- Couples a nut-driven stem, which can't turn, to a 6 mm pull rod that turns with a gripper at up to 55 rpm.
- Datum: the stem's front face; forward is toward the gripper.
- Stem: 17.9 mm outside, with an M14 × 1 male thread at its front and a shoulder 7 mm behind the datum.
- The rod's end carries an M6 nut (10 mm across flats), a 12 mm washer and a 12 × 1.5 mm thrust washer, whose front face lies 9.1 mm ahead.
- Everything slides 16 mm in an 18 mm aluminium bore. With the gripper shut, a turning steel spindle's end is 33 mm ahead, and it is the stop at full opening.
- Load: 4,070 N of pull, stem to rod. Pushing goes straight from stem to rod, until the spindle stops the cup at full opening: there the drive pushes the cup with up to 4,070 N too.
- Greased and dry. Quantity: 20 a year.

The cup pulls the rod, and at full opening it takes the drive's push against the spindle. It must hold the rod's washers captive while they turn, slide in an aluminium bore and touch a turning steel spindle at the end of its travel. Phosphor bronze runs well against both, so I turn it from bronze bar.

It screws over the stem by an M14 × 1 thread until its rim meets the shoulder. Locking compound on the degreased thread keeps it there, as the turning washers and spindle drag on the cup. The outside matches the stem at 17.9 mm, which leaves 0.1 mm in the bore. The wall round the thread has 98 mm² and bears 4,070 / 98 = 42 MPa.

Inside, a 13 mm bore clears nut and washers and ends in a flat shoulder 9.1 mm ahead of the stem. The thrust washer rests there on 81 mm², at 50 MPa. A 6.4 mm hole lets the rod out.

The front wall is 7.7 mm thick. It ends 16.8 mm ahead of the stem, 0.2 mm short of the spindle at full travel. When the drive runs on to the stop, its 4,070 N bear on 76 mm² at the rim, at 54 MPa, and on 197 mm² at the spindle, at 21 MPa. Bronze bar carries both.

The model, in CadQuery:

```python
"""Swivel cup. z = 0 lies 115 mm behind the stem's front face, and +z points to the gripper."""

import cadquery as cq

EDGE = 0.4  # lead-in on turned edges and reamed seats
WASHER = {4: 0.8, 5: 1, 6: 1.6, 8: 1.6}
NUT_LENGTH = 24
NUT_D = 17.9
JAW_NUT = 68
JAW_STROKE = 16
GEAR_Z = 156

JAW_SCREW_TIP = JAW_NUT + NUT_LENGTH + JAW_STROKE
STEM_END = JAW_SCREW_TIP + 7
SWIVEL_NUT = STEM_END + 0.8
SWIVEL_WASHER, SWIVEL_END = SWIVEL_NUT + 5.2, GEAR_Z - 8 - JAW_STROKE - 0.2  # at full opening the cup stops on the spindle's end

shoulder = SWIVEL_WASHER + WASHER[6] + 1.5
rim = STEM_END - 7
cup = (
    cq.Workplane("XY", origin=(0, 0, rim))
    .circle(NUT_D / 2)
    .extrude(SWIVEL_END - rim)
    .faces("<Z or >Z")
    .edges()
    .chamfer(EDGE)
    .faces("<Z")
    .workplane(origin=(0, 0, rim))
    .cboreHole(2 * 3.2, 2 * 6.5, shoulder - rim)
    .faces("<Z")
    .workplane(origin=(0, 0, rim))
    .hole(2 * 7, STEM_END + 1.5 - rim)
)

result = cup
```
